Job: clamp the inner ring of a dental handpiece's front bearing, keep a shank seal in place, and lead the bur into the spindle.

From the ring's front face, in mm forward: the spindle is a 4.0 journal to 2.5, M3.5 × 0.35 from 3.6 to 6.7, and ends at 7.2. The inner ring is 4.9 outside. The seal is a rubber ring, 2.3 bore and 0.5 cord, that hugs the 2.35 bur shank just ahead of the spindle.

You spin at 40,000 rpm inside fixed parts: a 5.0 bore to 5.2, then at least 5.3 to a wall at 8.9. The bur arrives through a 3.0 hole in that wall. Repairers remove you with a spanner from the front, once that wall is off. Expect grit, water, oil and steam at 134 °C. Yearly need: 10,000.

It is a slim cap nut in stainless 303, turned and threaded from bar. At 4.8 mm outside it runs 0.1 mm clear of the fixed bore and presses on the inner ring only.

A thread centres poorly for 40,000 rpm. So the first 2.8 mm is a plain 4.03 mm bore that sits on the ground journal, and the M3.5 thread only pulls.

Ahead of the thread a 3.2 mm recess ends at 7.9 mm. With the spindle's end at 7.2 mm it makes a 0.7 mm long room for the seal. The 0.5 mm cord has 0.425 mm between recess and shank, a squeeze of 15 per cent.

The front hole is 2.5 mm with a 0.35 mm chamfer. That makes a 3.2 mm funnel, wider than the 3 mm hole in front, so the bur cannot catch on its edge.

Two flats, 4 mm across and 1 mm long, take the spanner. The length of 8.5 mm leaves 0.4 mm to the wall. Weak threadlocker secures it.

The part in CadQuery (millimetres):

```python
"""Nose nut. Centred on the front journal; its funnel leads the bur in."""

import cadquery as cq

SLIP = 0.03
BEARING_BORE = 4
NUT_D, NUT_L, NUT_AF, NUT_FLAT_L, NUT_PILOT_L = 4.8, 8.5, 4, 1, 2.8
NUT_THREAD = 3.5
NUT_THREAD_L = 7.3
NUT_CORE, NUT_DEPTH, NUT_HOLE, NUT_FUNNEL = 3.2, 7.9, 2.5, 0.35


def flats(across, z, length):
    """What two spanner flats take away."""
    return (
        cq.Workplane("XY", origin=(0, 0, z))
        .pushPoints([(-across, 0), (across, 0)])
        .rect(across, across)
        .extrude(length)
    )


nut = (
    cq.Workplane("XY")
    .circle(NUT_D / 2)
    .extrude(NUT_L)
    .faces("<Z").workplane().hole(NUT_HOLE)
    .faces("<Z").workplane().hole(NUT_CORE, NUT_DEPTH)
    .faces("<Z").workplane().hole(NUT_THREAD, NUT_THREAD_L)
    .faces("<Z").workplane().hole(BEARING_BORE + SLIP, NUT_PILOT_L)
    .faces(">Z").edges(cq.selectors.RadiusNthSelector(0)).chamfer(NUT_FUNNEL)
    .cut(flats(NUT_AF, NUT_L - NUT_FLAT_L, NUT_FLAT_L))
)

result = nut
```
